- A bumper under each motor of a six-rotor spraying drone. It takes knocks from crops, ground and van, and shields the wiring there.
- Datum: the motor's axis where it meets the arm's axis.
- Motor base: two M3 threads facing down, 29 mm outboard and 15 mm to each side, 0.5 mm up. The base runs inboard, 58 mm wide; its round pedestal, on the motor's axis, is 80 mm across. Under the base, from 41 mm inboard, the arm's clamp reaches 19.7 mm below the arm's axis.
- Spinning parts above: 113 mm across, starting 54 mm up.
- Position lamp: 32 × 13 mm, facing outward and 14° down, with a socket at its back.
- Two of the six carry an aerial under their middle on an M6 thread; those two lean 6° sideways, one each way.
- One part for all six places: 60,000 a year.
- Must shed water after hosing.

A bumper should give and spring back, so I mould it in unfilled PA6, which is tougher than a glass-filled grade.

It is a bowl with walls of about 2 mm, 127 mm across at the top with its thickened band. That is 7 mm beyond the spinning bell, so the bowl touches first. The rim ends 46 mm up, 8 mm below the rotor. A thickened band round the rim and four outer ribs take the scrapes.

Two hollow posts rise from the floor to the motor base, and the screws go up through them. A notch lets the arm pass; its edges lean 3.5°, because the two mould halves shut on each other there. A flat on the outer side takes the lamp, and its socket hole is made by a side pin.

The middle hole takes the aerial, or drains where there is none. Two 4 mm holes near the floor's edges drain the leaning pair, whichever way they lean. So one mould serves all six.

The model, in FreeCAD:

```python
"""Motor guard. The ribbed bumper under the motor, with a flat for the position lamp, a hole for an aerial and a drain on each side of it."""

from math import radians, tan
import FreeCAD as App
import Part
from FreeCAD import Vector

BASE_W = 58
BASE_SPLIT = 0.5
GUARD_D, GUARD_BOTTOM, GUARD_SHOULDER, GUARD_TOP, GUARD_WALL, GUARD_KEEL = 124, -33, 22, 46, 1.8, (96, 60)
GUARD_SCREWS = [(29, -15), (29, 15)]
GUARD_DRAINS, DRAIN_D = (-20, 20), 4  # at both edges of the floor, as the front motors lean
GUARD_RIBS, GUARD_RIM = (-90, -45, 45, 90), 5
LAMP_AT, LAMP_LEAN, LAMP_SOCKET = (53.5, 0, -6), 14, 6
SHUT_OFF = 3.5  # the lean of an edge along which the two halves of a tool shut on each other
X = Vector(1, 0, 0)
Z = Vector(0, 0, 1)


def mirrored(half):
    """The whole outline from its right half."""
    return [*half, *((-u, v) for u, v in reversed(half))]


def panel(x, z, length, width, radius):
    """The wire of a rounded rectangle, level at z and centred on (x, 0)."""
    u, v = length / 2 - radius, width / 2 - radius
    corners = [(x + u, v), (x - u, v), (x - u, -v), (x + u, -v)]
    arcs = [Part.makeCircle(radius, Vector(cx, cy, z), Z, 90 * i, 90 * i + 90) for i, (cx, cy) in enumerate(corners)]
    edges = []
    for i, arc in enumerate(arcs):
        following = arcs[(i + 1) % 4]
        edges += [arc, Part.makeLine(arc.Vertexes[-1].Point, following.Vertexes[0].Point)]
    return Part.Wire(edges)


def notch_edge(half, root, mouth):
    """The right edge of a notch, from its mouth to its root; it opens by the angle that the mould shuts at."""
    return [(half + abs(mouth - root) * tan(radians(SHUT_OFF)), mouth), (half, root)]


def peg(at, way, length, diameter, draft=0):
    """A round boss or pin that narrows by its draft along the way."""
    if draft:
        return Part.makeCone(diameter / 2, diameter / 2 - length * tan(radians(draft)), length, Vector(at), way)
    return Part.makeCylinder(diameter / 2, length, Vector(at), way)


def cross_hole(at, way, diameter, reach=25):
    return peg(Vector(at) - way * reach, way, 2 * reach, diameter)


def guard_body(inset):
    length, width = GUARD_KEEL
    sections = []
    for z, long, wide, corner in (
        (GUARD_BOTTOM + inset, length - 10, width - 10, 22),
        (GUARD_BOTTOM + 7 + inset / 2, length + 3, width + 6, 30),
        (GUARD_SHOULDER, GUARD_D - 2, GUARD_D - 2, 58),
        (GUARD_TOP, GUARD_D, GUARD_D, 59),
    ):
        sections.append(panel(0, z, long - 2.2 * inset, wide - 2.2 * inset, corner - 1.1 * inset))
    body = Part.makeLoft(sections, True, True)
    beyond_lamp = Part.makeBox(200, 200, 100, Vector(-100, -100, -inset))
    return body.cut(beyond_lamp.transformed(LAMP.toMatrix()))


LAMP = App.Placement(Vector(*LAMP_AT), App.Rotation(Vector(0, 1, 0), 90 + LAMP_LEAN))


def guard_notch():
    half = [(13, -22), (22, -8), *reversed(notch_edge(BASE_W / 2 + 0.5, -6, GUARD_TOP + 1))]
    points = [Vector(-30, y, z) for y, z in mirrored(half)]
    return Part.Face(Part.makePolygon(points + points[:1])).extrude(X * -50)


rib_height = GUARD_TOP - GUARD_BOTTOM - 4
rib_taper = rib_height * tan(radians(0.6))
rib = Part.makeLoft(
    [
        panel(50, GUARD_TOP, 44, 3.2, 1),
        panel(50, GUARD_TOP - rib_height, 44 - 2 * rib_taper, 3.2 - 2 * rib_taper, 1 - rib_taper),
    ],
    True,
    True,
)
rim = peg((0, 0, GUARD_TOP), Z * -1, GUARD_RIM, GUARD_D + 10)
ribs = rim.multiFuse([rib.rotated(Vector(0, 0, 0), Z, angle) for angle in GUARD_RIBS]).removeSplitter()
ribs = ribs.common(guard_body(-1.4))

guard = guard_body(0).fuse(ribs).removeSplitter()
guard = guard.cut(guard_body(GUARD_WALL))
guard = guard.cut(guard_notch())
for x, y in GUARD_SCREWS:
    guard = guard.fuse(peg((x, y, BASE_SPLIT), Z * -1, BASE_SPLIT - GUARD_BOTTOM - 1, 9.6, -1))
    guard = guard.cut(peg((x, y, BASE_SPLIT - 2), Z * -1, 40, 6.6, -1))
    guard = guard.cut(cross_hole((x, y, 0), Z, 3.4, 3))
guard = guard.cut(cross_hole((0, 0, GUARD_BOTTOM), Z, 6.5, 3))
for y in GUARD_DRAINS:
    guard = guard.cut(cross_hole((0, y, GUARD_BOTTOM), Z, DRAIN_D, 3))
guard = guard.cut(cross_hole(LAMP.multVec(Vector(LAMP_SOCKET, 0, 0)), X, 8, 5))

result = guard.removeSplitter()
Part.show(result)
```
